A micro servo tilts a small camera inside a dry housing. Design the gear that sits on the servo and drives the camera's gear sector one to one.

- Sector: module 1, pressure angle 20 degrees, pitch radius 14 mm, 6 mm wide. Its teeth are 1.45 mm thick at the pitch circle.
- Centre distance: 28 mm.
- Servo horn: a single arm, 2 mm thick and 7 mm wide with round ends, reaching 11 mm to one side of the axis and 3.5 mm to the other. Its underside lies 0.5 mm inside the sector's near face. At mid-travel the arm stands square to the line between the two axes, and a tooth of the sector lies on that line.
- An M2 screw, head 3.8 mm across and 2 mm high, holds horn and gear on the servo's shaft.
- Torque: 0.18 N m at peak. Travel: 180 degrees, at 60 degrees a second.
- Keep within the sector's far face. A fixed cheek of the camera's bracket passes over the gear's middle, 0.4 mm beyond that face.
- Quantity: 60 a year.

One to one on a 28 mm centre distance fixes 28 teeth of module 1. The load is light: 0.18 N m at 14 mm is 13 N on the teeth. Sintered PA12 takes that easily and runs dry, and a gear with a shaped pocket needs no tooling.

From the horn's underside to the sector's far face there are 5.5 mm. The gear uses them all, and the whole tooth width meets the sector.

The horn lies in a pocket in the gear's back, 2 mm deep with 0.1 mm of room all round. It drives the gear by its shape; the screw only clamps. Under the screw's head a 1.6 mm web remains, in a 4.6 mm counterbore that sinks the head almost flush. The head stands 0.1 mm proud, which leaves 0.3 mm to the bracket's cheek.

I cut the teeth to 1.45 mm too. The mesh then has 3.14 - 2.90 = 0.24 mm of play, about 1 degree at the camera. The grainy printed flanks need that room.

The model, in FreeCAD:

```python
"""Tilt pinion. Keyed by the servo's horn, which lies in its back."""

import math
import FreeCAD as App
import Part
from FreeCAD import Vector

CLEAR = {2: 2.4, 3: 3.4, 3.5: 4, 4: 4.5, 5: 5.5, 6: 6.6, 8: 8.5, 10: 10.5}
HORN_T = 2
HORN_W = 7
HORN_REACH = 11
MODULE = 1
TEETH = 28
PRESSURE_ANGLE = 20
BACKLASH = 0.24
PINION_T = 5.5
PINION_WEB = 1.6
SIDES = (-1, 1)


def polar(radius, degrees):
    return Vector(radius * math.cos(math.radians(degrees)), radius * math.sin(math.radians(degrees)), 0)


def spur_gear(count, first):
    """The root circle with so many involute teeth; the first stands that many pitches from +X."""
    pitch_r = MODULE * TEETH / 2
    root, base, tip = pitch_r - 1.25 * MODULE, pitch_r * math.cos(math.radians(PRESSURE_ANGLE)), pitch_r + MODULE
    involute = lambda r: math.tan(math.acos(base / r)) - math.acos(base / r)
    half = lambda r: math.degrees((math.pi * MODULE - BACKLASH) / (4 * pitch_r) + involute(pitch_r) - involute(r))
    angles = [360 * (first + i) / TEETH for i in range(count)]
    edges = []
    for a, following in zip(angles, angles[1:] + [angles[0] + 360]):
        rising, falling = [[polar(r, a + j * half(r)) for r in (base, pitch_r, tip)] for j in SIDES]
        foot = polar(root, a + half(base))
        edges += [
            Part.LineSegment(polar(root, a - half(base)), rising[0]).toShape(),
            Part.Arc(*rising).toShape(),
            Part.LineSegment(rising[2], falling[2]).toShape(),
            Part.Arc(*reversed(falling)).toShape(),
            Part.LineSegment(falling[0], foot).toShape(),
            Part.Arc(foot, polar(root, (a + following) / 2), polar(root, following - half(base))).toShape(),
        ]
    return Part.Face(Part.Wire(edges))


def horn_outline(play=0):
    r = (HORN_W + play) / 2
    middle = (HORN_W / 2 - HORN_REACH) / 2
    reach = (HORN_REACH + HORN_W / 2 + play) / 2
    left, right = middle - reach + r, middle + reach - r
    return Part.Face(Part.Wire([
        Part.LineSegment(Vector(left, -r, 0), Vector(right, -r, 0)).toShape(),
        Part.Arc(Vector(right, -r, 0), Vector(right + r, 0, 0), Vector(right, r, 0)).toShape(),
        Part.LineSegment(Vector(right, r, 0), Vector(left, r, 0)).toShape(),
        Part.Arc(Vector(left, r, 0), Vector(left - r, 0, 0), Vector(left, -r, 0)).toShape(),
    ]))


pinion = spur_gear(TEETH, 0.5).extrude(Vector(0, 0, PINION_T))
pinion = pinion.cut(horn_outline(0.2).extrude(Vector(0, 0, HORN_T)))
pinion = pinion.cut(Part.makeCylinder(CLEAR[2] / 2, PINION_T))
pinion = pinion.cut(Part.makeCylinder(2.3, PINION_T - HORN_T - PINION_WEB, Vector(0, 0, HORN_T + PINION_WEB)))

result = pinion
Part.show(result)
```
